In each of a robot's six joints a brake disc is clamped so that it slips when overloaded. A wave spring pushes the disc's rim upward; your part is what it pushes against. That makes 3,600 a year.

All sizes are from the joint's axis and from the seat your part is screwed to. The rim, with a friction lining on top, reaches from 24.5 to 27 mm radius, and the lining's upper face is level with the seat. Inside it the disc's hub, 24.2 mm in radius, comes up through your part and turns when the disc slips. The seat has three M3 threads at 30.5 mm radius, at 35°, 155° and 275°.

A ring of 26.5 mm radius moves up and down above, and comes as low as 2.5 mm over the seat. The strongest spring pushes with 215 N, and the disc then slips at 3 N m. The lining rubs on your part, dry.

The spring's 215 N has to be spread over the whole lining from only three screws, in less than 2.5 mm of height. A flat ring 2 mm thick leaves 0.5 mm under the moving ring.

Its bore radius is 24.5 mm, so the hub turns with 0.3 mm of room, and its outer radius is 28.5 mm, past the lining's edge. Three lugs reach out to the M3 screws, which keeps the heads clear of the moving ring. Beside the lugs the 4 mm wide ring bends with about 365 N mm, which gives some 140 MPa.

C45, hardened, carries that with ease and gives the lining a face that wears slowly. The part is flat, so laser cutting makes outline, bore and holes in one go. Tumbling takes off the burr that would cut the lining. Blackening adds no thickness, but it needs oil to guard well against rust, and oil on the lining would let the brake slip far below 3 N m. So the plate must be degreased before it is fitted, and kept dry from then on; inside the closed joint the slight protection of the dry black layer is enough.

The part in CadQuery (millimetres):

```python
"""Preload plate."""

import cadquery as cq

CLEARANCE = {2: 2.4, 3: 3.4, 4: 4.5, 5: 5.5, 6: 6.6, 8: 9, 10: 11, 16: 18}
DISC_R = 27
PRELOAD_BORE, PRELOAD_T, LUG_CIRCLE, LUG_ANGLES = 24.5, 2, 30.5, (35, 155, 275)

lugs = (
    cq.Workplane("XY")
    .polarArray(LUG_CIRCLE - 3, LUG_ANGLES[0], 360, len(LUG_ANGLES))
    .slot2D(6 + 7.5, 7.5)
    .extrude(PRELOAD_T)
)

result = (
    cq.Workplane("XY")
    .circle(DISC_R + 1.5)
    .extrude(PRELOAD_T)
    .union(lugs)
    .faces(">Z")
    .workplane(origin=(0, 0, 0))
    .hole(2 * PRELOAD_BORE)
    .polarArray(LUG_CIRCLE, LUG_ANGLES[0], 360, len(LUG_ANGLES))
    .hole(CLEARANCE[3])
)
```
